In a robot's head this part runs up and down on one rail and carries a turning tool shaft. With (across, forward, up) in mm from the middle of the two guide blocks' front faces, the blocks are 27 wide and centred 18.5 up and down, with M3 holes 20 across and 15 up; the shaft's upright axis is at (−28.5, 17), with 12 mm journals for bearings 28 across and 8 wide; a belt clamp offers its face 7 forward with M3 threads at (28, 17) and (28, 31) across and up, and the belt runs behind that face; a motor plate lies on top, 36 up, with M3 screws at (−42.5, 31), (−16, 31), (−43, 4.5) and (1, 6) across and forward; its motor, 42 square, hangs 40 down from the plate's underside, centred at (16.9, 33.5). The tool weighs 3 kg and may be pushed sideways with 10 N, 263 mm below the middle. 200 a year.

A side push at the tool's tip loads the bearings through a long lever, so they should stand far apart and true to the rail. One piece, milled from 6061, holds guide blocks, bearings and belt with no joint between.

Both bearings share one 28 mm bore, 68 mm deep and open at the top, so they are in line from one setting. A 4 mm ledge at the bottom carries the lower one. With their centres about 59 mm apart, 10 N at the tip puts about 50 N on it.

Behind is a 12 mm plate for the blocks. A lip 2 mm high lies against the blocks' sides and sets the shaft parallel to the rail. The arm to the belt is thinned to 5 mm, as the belt runs behind it.

The eight block screws are reached from the front. Four of their access holes pass the bearing bore with only 1.4 mm of wall. The tightest place in the part is the plate's edge toward the belt, where the two lower access holes leave 1 mm.

CAD program (CadQuery, mm):

```python
"""Slider. Plate for the two blocks, housing for the shaft's bearings and arm to the belt, in one piece.

The middle of the two blocks' front faces lies at (3.5, -21, 566) here, and forward is -Y.
"""

import cadquery as cq

BOTH = (-1, 1)
BLOCK_W, HOLES_X, HOLES_Y = 27, 15, 20  # miniature profile rail 12
CARRIAGE_Z = 28
LEAD_IN = 0.4
SHAFT_X = -25
SHAFT_Y = -38
BEARING_D = 28
Z_BELT_X = 29.5
Z_CLAMP = 590
Z_RAIL_X = 3.5
Z_BLOCK_OFF = 18.5
SLIDER_TOP, SLIDER_BOTTOM, SLIDER_BACK, SLIDER_FRONT, SLIDER_LIP, SEAT_DEEP = 602, 530, -21, -33, 2, 68
HOUSING_FRONT = -56
HEIGHT = SLIDER_TOP - SLIDER_BOTTOM
CORNER_R = 5.5

left, right = Z_RAIL_X - BLOCK_W / 2, Z_RAIL_X + 14.1
arm_bottom = Z_CLAMP - 12

block_screws = [
    (Z_RAIL_X + i * HOLES_Y / 2, (SLIDER_TOP + SLIDER_BOTTOM) / 2 + s * Z_BLOCK_OFF + j * HOLES_X / 2)
    for s in BOTH for i in BOTH for j in BOTH
]
clamp_screws = [(Z_BELT_X + 2, Z_CLAMP + s * 7) for s in BOTH]
r_plate_screws = [(-39, -52), (-12.5, -52), (-39.5, -25.5), (4.5, -27)]

# the belt runs behind the arm
belt_space = cq.Workplane("XY").box(
    38 - right, SLIDER_BACK + CARRIAGE_Z, HEIGHT, centered=False
).translate((right, -CARRIAGE_Z, SLIDER_BOTTOM))

housing = cq.Workplane("XY").box(
    43 - 1.2, SLIDER_FRONT - HOUSING_FRONT, HEIGHT, centered=False
).translate((-43, HOUSING_FRONT, SLIDER_BOTTOM))

# against the blocks' sides, it sets the shaft parallel to the rail
lip = cq.Workplane("XY").box(4, SLIDER_LIP, HEIGHT, centered=False).translate((left - 4, SLIDER_BACK, SLIDER_BOTTOM))

slider = (
    cq.Workplane("XZ", origin=(0, SLIDER_BACK, 0))
    .moveTo(-43, SLIDER_TOP)
    .lineTo(-43, SLIDER_BOTTOM)
    .lineTo(right, SLIDER_BOTTOM)
    .lineTo(right, arm_bottom - CORNER_R)
    .tangentArcPoint((right + CORNER_R, arm_bottom), relative=False)
    .lineTo(38, arm_bottom)
    .lineTo(38, SLIDER_TOP)
    .close()
    .extrude(SLIDER_BACK - SLIDER_FRONT)
    .cut(belt_space)
    .union(housing)
    .union(lip)
)

top = cq.Workplane("XY", origin=(0, 0, SLIDER_TOP))

# H7 for two 6001 bearings
slider = (
    slider.copyWorkplane(top)
    .pushPoints([(SHAFT_X, SHAFT_Y)])
    .cboreHole(23, BEARING_D, SEAT_DEEP)
    .faces(">Z")
    .edges("%CIRCLE")
    .chamfer(LEAD_IN)
)

# M3 screws into the blocks, into the belt clamp and from the plate on top
slider = (
    slider.copyWorkplane(cq.Workplane("XZ", origin=(0, HOUSING_FRONT, 0)))
    .pushPoints(block_screws)
    .cboreHole(3.4, 6.2, -CARRIAGE_Z - HOUSING_FRONT)
    .copyWorkplane(cq.Workplane("XZ", origin=(0, SLIDER_FRONT, 0)))
    .pushPoints(clamp_screws)
    .cskHole(3.4, 2 * (1.12 * 3 + 0.02), 90, depth=5)
    .copyWorkplane(top)
    .pushPoints(r_plate_screws)
    .cboreHole(2.5, 3, 6, depth=7.5)  # blind threads, drilled three pitches deeper
)

result = slider
```
